- Carries the eight spring contacts of an RJ45 port on a circuit board and forms the port's floor, 2.15 above the board.
- Datum: board's top face z 0, port face y 0, x centre (mm).
- Springs: flat wire 0.5 wide, 0.4 thick, at 1.02 pitch, pushed on from the front. Centreline as fitted, with the tip already held down: leg at z 0.4; loop of radius 0.85 about y 3.6, z 1.25; upper arm at z 2.1 to y 5.2, then rising at 24° to the tip at y 9.95, z 4.21. Tails bend down (radius 0.7) alternately at y 6.7 and 8.8.
- Each spring is pressed down with up to 1.8 N; at rest its tip must be held down with about 0.35 N.
- The plug stops at y 8.5.
- Board: 1.2 thick, two 1.2 holes at x ±4.6, y 4.8; solder pads round the tails, wave soldered with this part in place.
- Room: 12.3 wide from y 2.4 to 11.4; above the floor 10 wide, from y 8.5, up to z 5.4.
- V-0; 2,000,000 a year.

Solder heat and fine ribs decide the material: PBT-GF30 V0, injection moulded. At 1.02 mm pitch, 0.6 mm grooves leave ribs of only 0.42 mm, and the glass keeps them stiff.

Each groove runs round a 0.9 mm web with a round nose, 0.2 mm inside the spring's loop, so the loop flexes freely. Underneath, the groove narrows to 0.46 mm and pinches the 0.5 mm leg. Its roof sets the spring's height and its end sets where the tail stands.

The comb starts at y 8.7, just behind the plug's stop. Its slots keep the tips apart, and their roof at z 4.4 holds them down; behind the slots is one open room, so a slide from the rear can form both. From y 6.0 back the underside stands 0.3 mm clear of the solder pads. Two chamfered 1.3 mm pegs press into the board's 1.2 mm holes and hold the part through soldering.

The model, in FreeCAD:

```python
"""Contact holder."""

import FreeCAD as App
import Part
from FreeCAD import Vector
from math import cos, radians, tan

PLAY = 0.1
EDGE_R = 0.3
DRAFT = 0.5
FLANGE_BACK = 11.4
BOARD_T = 1.2
PEG_X, PEG_Y = 4.6, 4.8
PEGS = [(-PEG_X, PEG_Y), (PEG_X, PEG_Y)]
PITCH = 1.02
WIRE_T = 0.4
LOOP_Y = 3.6
LOOP_R = 0.85
KINK_Y = 5.2
RISE = 24
LEG_Z, TAIL_R, SHORT_TAIL_Y, LONG_TAIL_Y, TIP_Y = 0.4, 0.7, 6.7, 8.8, 9.95
KINK_Z = LEG_Z + 2 * LOOP_R
TIP_Z = KINK_Z + (TIP_Y - KINK_Y) * tan(radians(RISE))
HOLDER_W, HOLDER_FRONT, HOLDER_H, GROOVE = 12.1, 2.7, 2.15, 0.6
WEB_T, WEB_Z, CHIN_R, PEG_D = 0.9, 1.2, 1, 1.3  # the loops flex freely round the webs
GRIP_W, GRIP_Y, GRIP_LEAD, STAND_OFF = 0.46, 5.7, 0.5, 0.3  # the grooves pinch the springs' legs
COMB_W, COMB_H, COMB_FRONT, COMB_BACK, COMB_FLOOR = 9.8, 5.3, 8.7, 9.5, 2.3
ROOF = TIP_Z + WIRE_T / 2 * cos(radians(RISE))  # of the comb's slots; the tips press up against it
SPRING_AT = {pin: ((4.5 - pin) * PITCH, SHORT_TAIL_Y if pin % 2 else LONG_TAIL_Y) for pin in range(1, 9)}


def both_sides(points):
    return points + [(-x, y) for x, y in reversed(points)]


def centred_box(width, depth, height, x, y, z):
    """A box centred on x that reaches back from y and up from z."""
    return Part.makeBox(width, depth, height, Vector(x - width / 2, y, z))


def edges_at(shape, point):
    return [edge for edge in shape.Edges if (edge.CenterOfMass - point).Length < 1e-5]


def comb_slots():
    """A slot through the comb for each spring, and behind them one room for the tips."""
    slots = [
        centred_box(GROOVE, COMB_BACK - COMB_FRONT, ROOF - COMB_FLOOR, x, COMB_FRONT, COMB_FLOOR)
        for x, _ in SPRING_AT.values()
    ]
    room = centred_box(
        7 * PITCH + GROOVE, FLANGE_BACK - COMB_BACK, ROOF - COMB_FLOOR, 0, COMB_BACK, COMB_FLOOR
    )
    return room.multiFuse(slots)


# Floor of the port
holder = centred_box(HOLDER_W, FLANGE_BACK - HOLDER_FRONT, HOLDER_H, 0, HOLDER_FRONT, 0)
holder = holder.makeFillet(EDGE_R, edges_at(holder, Vector(0, HOLDER_FRONT, HOLDER_H)))
holder = holder.makeFillet(CHIN_R, edges_at(holder, Vector(0, HOLDER_FRONT, 0)))

# Comb that keeps the tips apart and holds them down
inset = (COMB_H - HOLDER_H) * tan(radians(DRAFT))
comb = Part.makeWedge(
    -COMB_W / 2, HOLDER_H, -FLANGE_BACK, -FLANGE_BACK + inset, -COMB_W / 2 + inset,
    COMB_W / 2, COMB_H, -COMB_FRONT, -COMB_FRONT - inset, COMB_W / 2 - inset,
)
comb.rotate(Vector(0, 0, 0), Vector(1, 0, 0), 90)  # a wedge narrows along y; stand it up
holder = holder.fuse(comb).cut(comb_slots())

# A groove for each spring runs round a web with a round nose
mouth = GRIP_Y - GRIP_LEAD
side = -GROOVE / 2
nose_bottom = Vector(side, LOOP_Y, WEB_Z - WEB_T / 2)
nose_tip = Vector(side, LOOP_Y - WEB_T / 2, WEB_Z)
nose_top = Vector(side, LOOP_Y, WEB_Z + WEB_T / 2)
outline = Part.makePolygon([
    nose_top,
    Vector(side, COMB_FRONT, WEB_Z + WEB_T / 2),
    Vector(side, COMB_FRONT, HOLDER_H),
    Vector(side, 0, HOLDER_H),
    Vector(side, 0, 0),
    Vector(side, mouth, 0),
    Vector(side, mouth, WEB_Z - WEB_T / 2),
    nose_bottom,
])
nose = Part.Arc(nose_bottom, nose_tip, nose_top).toShape()
groove = Part.Face(Part.Wire(outline.Edges + [nose])).extrude(Vector(GROOVE, 0, 0))
for x, _ in SPRING_AT.values():
    holder = holder.cut(groove.translated(Vector(x, 0, 0)))

# Underneath it narrows and grips the leg; its roof sets the spring's height and its end the tail's place
for x, tail_y in SPRING_AT.values():
    points = both_sides([(GROOVE / 2, mouth), (GRIP_W / 2, GRIP_Y), (GRIP_W / 2, tail_y)])
    outline = Part.makePolygon([Vector(x + px, py, 0) for px, py in points + points[:1]])
    grip = Part.Face(outline).extrude(Vector(0, 0, LEG_Z + WIRE_T / 2))
    holder = holder.cut(grip)

# It stands clear of the solder pads
holder = holder.cut(centred_box(COMB_W, FLANGE_BACK, STAND_OFF, 0, SHORT_TAIL_Y - TAIL_R, 0))

# Pegs, pressed into the board
peg_end = PLAY - BOARD_T
pegs = [Part.makeCylinder(PEG_D / 2, -peg_end, Vector(x, y, peg_end)) for x, y in PEGS]
holder = holder.multiFuse(pegs).removeSplitter()
rims = [edge for x, y in PEGS for edge in edges_at(holder, Vector(x, y, peg_end))]
holder = holder.makeChamfer(2 * PLAY, rims)

result = holder
Part.show(result)
```
